- Each wheel of a small robot turns on two ball bearings on a fixed M10 bolt between two rails. This piece fills the wider gap, between one rail and the nearer bearing.
- Datum: the rail's face. The bearing's outer face lies 36.3 mm from it.
- Bearing: 15 x 28 x 7 mm, with an inner ring 19.2 mm across. Behind it, inside the hub, a loose tube of 15.1 mm bore keeps the two bearings apart and has to be centred.
- The rail has a slot 10.2 mm wide, along which the bolt is moved to tension a chain.
- In some places a sprocket of 28.6 mm bore turns round this piece.
- Clamping force: 8 kN.
- Four a year.

The bolt is 10 mm and the bearing's bore 15 mm, so the spacer must also fill that difference. I turn it in one piece from 6061-T6 bar, with a 10.2 mm bore.

The body is 18 mm across and 36.1 mm long. It presses only on the bearing's inner ring, clears the sprocket by 5 mm all round, and leaves 0.2 mm to slip the wheel between the rails. The nut closes that gap.

A 14.96 mm spigot, 11 mm long, passes through the 7 mm bearing and enters the loose tube by 4 mm, which centres it. The spacer also stays in the wheel while the wheel is lifted in.

The slot takes away much of the rail's contact. About 55 mm² remains, so 8 kN gives some 145 MPa, below the alloy's yield of about 275 MPa.

The model, in build123d:

```python
"""Long axle spacer."""

from collections import namedtuple
from build123d import *

TUBE = 25.4
HALF = TUBE / 2
PLAY = 0.2  # room to slip the wheel in between the rails; tightening the bolt's nut closes it
WIDTH = 660
OUTER_Y = WIDTH / 2 - HALF
INNER_Y = OUTER_Y - 121
CHANNEL_IN, CHANNEL_OUT = INNER_Y + HALF, OUTER_Y - HALF  # the channel for wheels, chains and arm
CHANNEL_Y = (CHANNEL_IN + CHANNEL_OUT) / 2
HUB_W = 38
WHEEL_SHIFT = 7.5  # rear wheels lie outboard of the channel's middle, front wheels inboard
WHEEL_BEARING = (15, 28, 7)
AXLE_HOLE = 10.2
FRONT_Y = CHANNEL_Y - WHEEL_SHIFT
SPACER_D, SPIGOT_PAST = 18, 4  # the axle spacers pass through the bearings and centre the hub spacer
LONG_SPACER = CHANNEL_OUT - FRONT_Y - HUB_W / 2 - PLAY
Sleeve = namedtuple("Sleeve", "bore steps chamfer", defaults=(0.3,))


def sleeve_outline(sleeve):
    """(radius, z) along the outside, from the bottom face to the top face, with both ends chamfered."""
    points, z, c = [], 0, sleeve.chamfer
    for d, length in sleeve.steps:
        points += [(d / 2, z), (d / 2, z + length)]
        z += length
    first, last = points[0][0], points[-1][0]
    return [(first - c, 0), (first, c), *points[1:-1], (last, z - c), (last - c, z)]


def revolved(*points):
    """A solid about z from its half section, as (radius, z)."""
    with BuildPart() as part:
        with BuildSketch(Plane.XZ):
            Polygon(*points, align=None)
        revolve(axis=Axis.Z)
    return part.part


SPIGOT = (WHEEL_BEARING[0] - 0.04, WHEEL_BEARING[2] + SPIGOT_PAST)
LONG_AXLE_SPACER = Sleeve(AXLE_HOLE, ((SPACER_D, LONG_SPACER), SPIGOT), 0.8)
sleeve = LONG_AXLE_SPACER

outline = sleeve_outline(sleeve)

result = revolved((sleeve.bore / 2, 0), *outline, (sleeve.bore / 2, outline[-1][1]))
```
